The customer's tooling screws to the tip of an actuator's hollow rod. This piece closes the tube and carries that thread. Distances are in mm from its outer face.

- Customer's side: M8 × 1.25, 13 deep, and a 17 mm spanner.
- Rod: its end lies at 12.5. The tube is 20 outside; inside it has a 17.2 H7 register, 4.5 deep, then M17 × 1 down to 21 deep. Anaerobic compound locks that thread and seals it against water.
- At the end of an overrun, a wiper lip comes to 14 from the face and the drive screw's end to 35.
- The guide bush and the wiper, both for a 20 rod, are passed over this piece at assembly.
- Loads: 290 N along the axis, 20 N sideways, 20 N m when the rod's threads are tightened.
- Hosed down, with no coating that could chip. 1,500 a year.

It is wet, uncoated and mostly threads, so I turn it from 303 stainless, the free-cutting grade, and passivate it.

The head is 19.92 across, no larger than the rod, so the seals and the bush pass over it. A bevel from 16.5 over the first 1.5 mm opens the wiper's lip gently. Four flats at 17 mm take the spanner at any quarter turn. They are 8 long and run out by 9.5, so even in an overrun they stay clear of the lip at 14.

Behind the shoulder a 17.18 spigot, 4 long, centres the piece in the rod's register; the thread only pulls. A 2 mm relief follows, then M17 × 1 to the end. The whole piece is 32.5 long and clears the drive screw. The M8 hole is drilled 15.5 deep and stays blind, so no water gets into the rod through it.

The model, in build123d:

```python
"""Socket."""

import math
from build123d import *

TAP_DRILL = {2.5: 2.05, 3: 2.5, 4: 3.3, 5: 4.2, 6: 5, 8: 6.8}
RELIEF_W = 2
RELIEF_DEPTH = 0.75
DRILL_POINT = 140
MOUTH = 0.25  # chamfer of a tapped hole
SLIP = 0.02  # off a shaft in a reamed or bored hole
ROD_D = 20
ROD_GROUND_D = ROD_D - 0.08  # the rod before its chrome, and this bare head
ROD_M = 17
REGISTER_D = 17.2
REGISTER_L = 4
NOSE_L = 20  # what goes into the rod
SOCKET_L = 12.5
SOCKET_FLATS, SOCKET_FLAT_L = 17, 8
SOCKET_FACE_D, SOCKET_BEVEL = 16.5, 1.5
SOCKET_HOLE = (8, 13, 15.5)  # rod end: M8 x 1.25, 13 deep
SOCKET_MOUTH = 0.7


def turned(outline):
    """A solid of revolution about z from (diameter, z) corners."""
    with BuildPart() as part:
        with BuildSketch(Plane.XZ):
            with BuildLine():
                Polyline(*[(d / 2, z) for d, z in outline], close=True)
            make_face()
        revolve(axis=Axis.Z)
    return part.part


def point_length(d):
    """Length of a drill's point."""
    return d / 2 / math.tan(math.radians(DRILL_POINT / 2))


def tapped_hole(m, thread, drilled, mouth=MOUTH, core=None):
    """A blind tapped hole that runs from z = 0 downward."""
    core = core or TAP_DRILL[m]
    return turned([(0, 0), (m + 2 * mouth, 0), (m, -mouth), (m, -thread), (core, -thread), (core, -drilled), (0, -drilled - point_length(core))])


def facing(x=0, y=0, z=0, way=(0, 0, 1)):
    """A place on a face whose outward normal is way."""
    return Location(Plane((x, y, z), z_dir=way))


def rod_nose(shoulder, way):
    """The corners of a nose that screws into the rod: register, relief, thread and chamfer."""
    register, root, thread_at = REGISTER_D - SLIP, ROD_M - 2 * RELIEF_DEPTH, REGISTER_L + RELIEF_W
    corners = [(register, 0), (register, REGISTER_L), (root, REGISTER_L), (root, thread_at), (ROD_M, thread_at), (ROD_M, NOSE_L - RELIEF_DEPTH), (root, NOSE_L)]
    return [(d, shoulder + way * z) for d, z in corners]


end, run_out = SOCKET_L + NOSE_L, (ROD_D - SOCKET_FLATS) / 2
with BuildPart() as socket:
    add(turned([(0, 0), (SOCKET_FACE_D, 0), (ROD_GROUND_D, SOCKET_BEVEL), (ROD_GROUND_D, SOCKET_L), *rod_nose(SOCKET_L, 1), (0, end)]))
    # four spanner flats that run out at 45 degrees
    for angle in (0, 90, 180, 270):
        with BuildSketch(Plane.XZ.rotated((0, 0, angle))):
            Polygon((SOCKET_FLATS / 2, 0), (ROD_D / 2, 0), (ROD_D / 2, SOCKET_FLAT_L + run_out), (SOCKET_FLATS / 2, SOCKET_FLAT_L), align=None)
        extrude(amount=ROD_D / 2, both=True, mode=Mode.SUBTRACT)
    with Locations(facing(way=(0, 0, -1))):
        add(tapped_hole(*SOCKET_HOLE, mouth=SOCKET_MOUTH), mode=Mode.SUBTRACT)

result = socket.part
```
